The gripper of a bag-handling robot hangs from two parallel aluminium beams, 50 mm wide, with their centre lines 95 mm to either side of the middle. Your beam lies crosswise under them and carries the forks' bearing blocks on its own underside. The blocks are 50 mm wide, 70 mm long and centred 205 mm from the middle. The fork's shaft runs 73 mm below your beam's underside. Each block pushes outwards with up to 2,700 N and pulls down with about 225 N. A guard plate closes each end of the beam and hangs down beside the block. A clip for a cable and an air hose sits on top, 10 mm off the beam's centre line. Every gram counts against the payload. 300 a year.

The job is a straight bar with holes, so it is sawn from 50 x 40 mm flat bar in 6061-T6 and drilled in a jig. Its width matches the beams above and the blocks below.

The push acts 93 mm below the beam's middle and gives 251 N m. The pull, 110 mm outside the upper beam, bends the beam the other way and takes off 25 N m, which leaves 226 N m. The weakest section is at the 13.5 mm hole under that beam, where 9,700 mm³ is left: 23 MPa. The push also stretches the 1,460 mm² there, which adds 2 MPa and makes 25 MPa.

At 530 mm long the beam runs 25 mm past each block, so the guard plates hang clear.

Two holes at ±95 mm take M12 screws into the upper beams. Four 9 mm holes, 22 mm to either side of each block's centre, take M8 screws from above. Each end has two M6 threads for its guard, and one M8 thread on top holds the clip. The beam is painted.

The model, in CadQuery:

```python
"""Short cross beam."""

from math import radians, tan
import cadquery as cq

PITCH = {3: 0.5, 4: 0.7, 5: 0.8, 6: 1, 8: 1.25, 10: 1.5, 12: 1.75, 14: 1, 16: 2, 17: 1, 20: 2.5, 23: 1, 32: 1.5, 35: 1.5, 55: 2}
CLEAR = {3: 3.4, 4: 4.5, 5: 5.5, 6: 6.6, 8: 9, 10: 11, 12: 13.5, 16: 17.5, 20: 22}
BEAM_W = 50
LONG_Y = 95
CROSS_H = 40
SHORT_L = 530
FORK_Y = 205


def up(z, x=0, y=0):
    return cq.Plane((x, y, z), (1, 0, 0), (0, 0, 1))


def endwise(way, x, y=0, z=0):
    return cq.Plane((x, y, z), (0, way, 0), (way, 0, 0))


def pilot_hole(d, depth):
    """Diameter and full depth of the drill that goes before a tap or reamer."""
    return d - PITCH[d], depth + 3 * PITCH[d]


def cut_shape(d, depth):
    """The metal that one feature takes away, about its own origin."""
    r = d / 2
    pilot, deep = pilot_hole(d, depth)
    point = pilot / 2 * tan(radians(20))
    return (
        cq.Workplane("XZ")
        .polyline([(0, 1), (r, 1), (r, -depth), (pilot / 2, -depth), (pilot / 2, -deep), (0, -deep - point)])
        .close()
        .revolve(360, (0, 0, 0), (0, 1, 0))
        .val()
    )


def tapped(plane, d, depth, spots=((0, 0),)):
    tool = cut_shape(d, depth)
    return cq.Workplane(plane).pushPoints(spots).eachpoint(lambda spot: tool.moved(spot), True)


BLOCK_SCREW = 22
END_SCREW = 14

part = cq.Workplane("XY").box(SHORT_L, BEAM_W, CROSS_H, centered=(True, True, False))

# long beams
part = (
    part.faces(">Z").workplane(origin=(0, 0, CROSS_H))
    .pushPoints([(LONG_Y, 0), (-LONG_Y, 0)])
    .hole(CLEAR[12])
)

# blocks
part = (
    part.faces(">Z").workplane(origin=(0, 0, CROSS_H))
    .pushPoints([(way * FORK_Y + x, 0) for way in (1, -1) for x in (BLOCK_SCREW, -BLOCK_SCREW)])
    .hole(CLEAR[8])
)

# end plates
for way in (1, -1):
    end = endwise(way, way * SHORT_L / 2, 0, CROSS_H / 2)
    part = part.cut(tapped(end, 6, 17, [(END_SCREW, 0), (-END_SCREW, 0)]))

# holder
part = part.cut(tapped(up(CROSS_H, 0, -10), 8, 16))

result = part
```
